A differential transformer reads the position of a small plunger. We need the moving core.

- Three windings, each 3 mm long, sit in a row with 0.8 mm between them. The middle one is driven at about 5 kHz; the outer two are compared.
- At balance the core is centred on the middle winding. From there it moves 1.0 mm one way and 0.3 mm the other. The output should be close to linear over all of it.
- It is carried by a plunger end 2 mm across, non-magnetic, against a shoulder 3.7 mm across.
- The coil's bore is 4.8 mm at its narrowest. During assembly the core passes through a 4 mm guide bore.
- 0 to 50 °C; no load beyond a spring's 1.5 N along the axis.
- 3,000 a year.

Each end of the core must stay inside an outer winding throughout the travel, because the output flattens once an end leaves it. From the middle, an outer winding runs from 2.3 to 5.3 mm. With 1.0 mm of movement, half the core must therefore be between 3.3 and 4.3 mm. A length of 8 mm gives 4 mm.

The outside is 3.7 mm, the same as the plunger's shoulder, so it passes the 4 mm guide and clears the coil by 0.55 mm a side. The 2.1 mm bore leaves 0.05 mm all round the plunger for adhesive, and a wall of 0.8 mm.

Manganese-zinc ferrite hardly conducts, so eddy currents at 5 kHz stay small. It is pressed and fired, which suits a short plain tube and needs no machining here.

The model, in OpenSCAD:

```openscad
// Core, on the plunger's axis z. The coil's lower end is at z = 50; the core is drawn at rest, 1 mm below balance.

$fn = 96;

PROUD = 1;
COIL_Y = 50;
CHEEK = 0.8;
CHAMBER = 3;
WINDING_Y = [for (k = [0:2]) COIL_Y + CHEEK + k * (CHEEK + CHAMBER)];
CORE_D = 3.7;
CORE_BORE = 2.1;
CORE_L = 8;
CORE_Y = WINDING_Y[1] + (CHAMBER - CORE_L) / 2 - PROUD;  // the outer windings balance when the core has moved up by PROUD

eps = 0.01;

// A round length on the axis of the piece.
module disc(d, z0, z1) {
    translate([0, 0, z0])
        cylinder(d = d, h = z1 - z0);
}

difference() {
    disc(CORE_D, CORE_Y, CORE_Y + CORE_L);
    disc(CORE_BORE, CORE_Y - eps, CORE_Y + CORE_L + eps);
}
```
